- Closes the underside of a cargo drone's hub against spray and dust.
- Datum: hub centre in the seam plane; x right, y aft, depths down.
- Upper shell's rim, right half: (0,-257) (52,-246) (102,-212) (150,-150) (186,-76) (204,0) (212,90) (217,180) (212,250) (188,294) (150,302) (112,272) (70,220) (0,196).
- Five post ends, M4, 51 deep: (0,-126), (±52,68), (±62,0).
- Six 40 mm arms, every 60° from +x, reach 3 mm below the seam.
- A power unit reaches 40 deep.
- Four legs come up at x ±114, y ±75, each with a top block 35 × 45 mm. They lean outward 21.5° going down.
- A battery plug rises each side through x 96 to 154, y 101 to 139.
- Carries only itself. 60 a year.

A large, thin, unloaded cover at 60 a year suits vacuum forming: one cheap mould, and white ABS about 2 mm thick after drawing.

It is 53 mm deep, so that its inside lands on the post ends at 51 mm. The middle is flat for the five screws. From there the wall curves up to a 10 mm band that follows the upper shell's rim, with 3° of draft so the part leaves its mould.

The skirt is formed 10 mm too long and trimmed off. Six notches, 43 mm wide and 4.5 mm deep, clear the arms by 1.5 mm.

One opening on each side serves both legs and the battery plug. It runs from x = 86 to 182 and y = -101 to 144, which lets the legs' top blocks through during assembly. Its corners have a 12 mm radius, since sharp ones would start cracks in ABS. For the same reason the inner corners of the arm notches have a 3 mm radius; even a sharp-edged arm has 0.9 mm of room there.

Left bare, the two openings would let in spray and dust: they are about 225 cm² each, together a quarter of the underside, and legs and leads fill little of that. So each opening gets a cover of 1.5 mm EPDM sheet, about 60 g, that overlaps its edge by 15 mm. It is cut out for legs and leads, and slit from there to its edge, so that it goes on from below after the legs and plugs are in. Butyl tape, 15 mm wide, holds it to the ABS all round, as it holds the water shield in a car door: it follows the curved wall, peels off for repairs, and needs no nuts behind the sheet, where no hand could reach them. EPDM strips on the same tape close the slits, and more tape is pressed in round legs and leads.

The part in build123d (millimetres):

```python
"""Belly. Modelled as it is formed, upside down."""

from collections import namedtuple
from functools import cache
from math import cos, radians, sin, tan
from build123d import *

ARMS = (0, 60, 120, 180, 240, 300)
ARM_Z = 679
ROOT_SQUARE = 40
DECK_T = 3
DECK_Z = ARM_Z - ROOT_SQUARE / 2 - DECK_T
POST_LENGTH = 45
BELLY_POSTS = [(0, -126), (-52, 68), (52, 68), (-62, 0), (62, 0)]
SEAM_Z, SEAM_GAP, SHELL_T, SHELL_DRAFT = 662, 0.6, 2, 3
PLAN = [(0, -257), (52, -246), (102, -212), (150, -150), (186, -76), (204, 0), (212, 90),
        (217, 180), (212, 250), (188, 294), (150, 302), (112, 272), (70, 220), (0, 196)]
BELLY_H = SEAM_Z - DECK_Z + POST_LENGTH + SHELL_T
BELLY_BAND, BELLY_FLAT = 10, 0.6
SKIRT = 10                                   # runs on past the rim, and is trimmed
NOTCH_PLAY, NOTCH_FILLET = 1.5, 3            # sharp inner corners would start cracks
NOTCH_R = (160, 380)
LEG_OPENING = [(86, -101), (160, -101), (182, -20), (182, 144), (86, 144)]   # lets the battery plugs through; a taped rubber cover closes it
PITCH = {3: 0.5, 4: 0.7, 5: 0.8, 6: 1, 10: 1.5}
CLEAR = {3: 3.4, 4: 4.5, 5: 5.5, 6: 6.6}
DOWN = (0, 0, -1)
UNDER = (Align.CENTER, Align.CENTER, Align.MAX)
Bore = namedtuple("Bore", "at way d depth kind")


def holes(kind, d, depth, way, spots):
    """Holes of one size. kind: drill, ream, tap (through), blind (tapped, with a floor) or sink (for a countersunk screw)."""
    return [Bore(Vector(spot), Vector(way).normalized(), d, depth, kind) for spot in spots]


def level(spots, z):
    return [(x, y, z) for x, y in spots]


def core_depth(hole):
    """A blind thread's core is drilled on, for the tap's lead."""
    return hole.depth + 2 * PITCH[hole.d]


def cut_holes(bores):
    for hole in bores:
        with Locations(Plane(hole.at, z_dir=-hole.way)):
            if hole.kind == "sink":
                CounterSinkHole(CLEAR[hole.d] / 2, 1.12 * hole.d, hole.depth, 90)
                continue
            Cylinder(hole.d / 2, hole.depth, align=UNDER, mode=Mode.SUBTRACT)
            if hole.kind == "blind":
                Cylinder((hole.d - PITCH[hole.d]) / 2, core_depth(hole), align=UNDER, mode=Mode.SUBTRACT)


def outline(points, radius=0):
    with BuildSketch() as sketch:
        Polygon(*points, align=None)
        if radius:
            fillet(sketch.vertices(), radius)
    face = sketch.face()
    return face if face.normal_at().Z > 0 else -face


@cache
def rim_line():
    return Edge.make_spline([Vector(p) for p in PLAN], [Vector(1, 0), Vector(-1, 0)], scale=False)


def rim_at(share):
    """A point of the seam and its outward normal; a negative share lies on the left."""
    point, way = rim_line().position_at(abs(share)), rim_line().tangent_at(abs(share))
    side = -1 if share < 0 else 1
    return Vector(side * point.X, point.Y), Vector(side * way.Y, -way.X)


def skin(rings, height, band, wall):
    """A loft through rings, each (share of the plan, share of the rise over the drafted band); with a wall, the room inside it."""
    rim = [rim_at(k / 40) for k in range(-39, 41)]
    levels = [band - (band + SKIRT + wall) * k / 5 for k in range(5, -1, -1)]
    rows = [[p - n * z * tan(radians(SHELL_DRAFT)) + Vector(0, 0, z) for p, n in rim] for z in levels]
    for share, rise in rings:
        rows.append([p * share - n * (z := band + rise * (height(p * share) - band)) * tan(radians(SHELL_DRAFT)) * share ** 2 + Vector(0, 0, z) for p, n in rim])
    last = len(rows) - 1
    if wall:
        rows = [[p - (row[(j + 1) % len(row)] - row[j - 1]).cross(rows[min(i + 1, last)][j] - rows[max(i - 1, 0)][j]).normalized() * wall
                 for j, p in enumerate(row)] for i, row in enumerate(rows)]
    for i, z in ((0, -SKIRT - wall), (last, height(Vector()) - wall)):
        rows[i] = [Vector(p.X, p.Y, z) for p in rows[i]]
    return Solid.make_loft([Wire([Edge.make_spline(row, periodic=True, parameters=list(range(len(row) + 1)))]) for row in rows])


@cache
def belly_skin(wall=0):
    rings = [(BELLY_FLAT + (1 - BELLY_FLAT) * cos(radians(a)), sin(radians(a))) for a in range(9, 91, 9)]
    return skin(rings, lambda p: BELLY_H, BELLY_BAND, wall)


def trim_skirt():
    with Locations((0, 0, SEAM_GAP / 2)):
        Box(800, 800, 3 * SKIRT, align=UNDER, mode=Mode.SUBTRACT)


NOTCH_W = ROOT_SQUARE + 2 * NOTCH_PLAY
BELLY_NOTCH = SEAM_Z - ARM_Z + NOTCH_W / 2
BELLY_HOLES = holes("drill", CLEAR[4], SHELL_T + 1, DOWN, level(BELLY_POSTS, BELLY_H))


def arm_notches():
    """Sections across the arms; only the half above the seam meets the wall."""
    w = NOTCH_W / 2
    section = outline([(-w, -BELLY_NOTCH), (w, -BELLY_NOTCH), (w, BELLY_NOTCH), (-w, BELLY_NOTCH)], NOTCH_FILLET)
    return [Rot(0, 0, a) * (Plane.YZ.offset(NOTCH_R[0]) * section) for a in ARMS]


def leg_openings():
    return [outline([(s * x, y) for x, y in LEG_OPENING], 12) for s in (-1, 1)]


with BuildPart() as part:
    add(belly_skin())
    add(belly_skin(SHELL_T), mode=Mode.SUBTRACT)
    trim_skirt()
    extrude(arm_notches(), NOTCH_R[1] - NOTCH_R[0], mode=Mode.SUBTRACT)
    extrude(leg_openings(), BELLY_H + 1, mode=Mode.SUBTRACT)
    cut_holes(BELLY_HOLES)

result = part.part
```
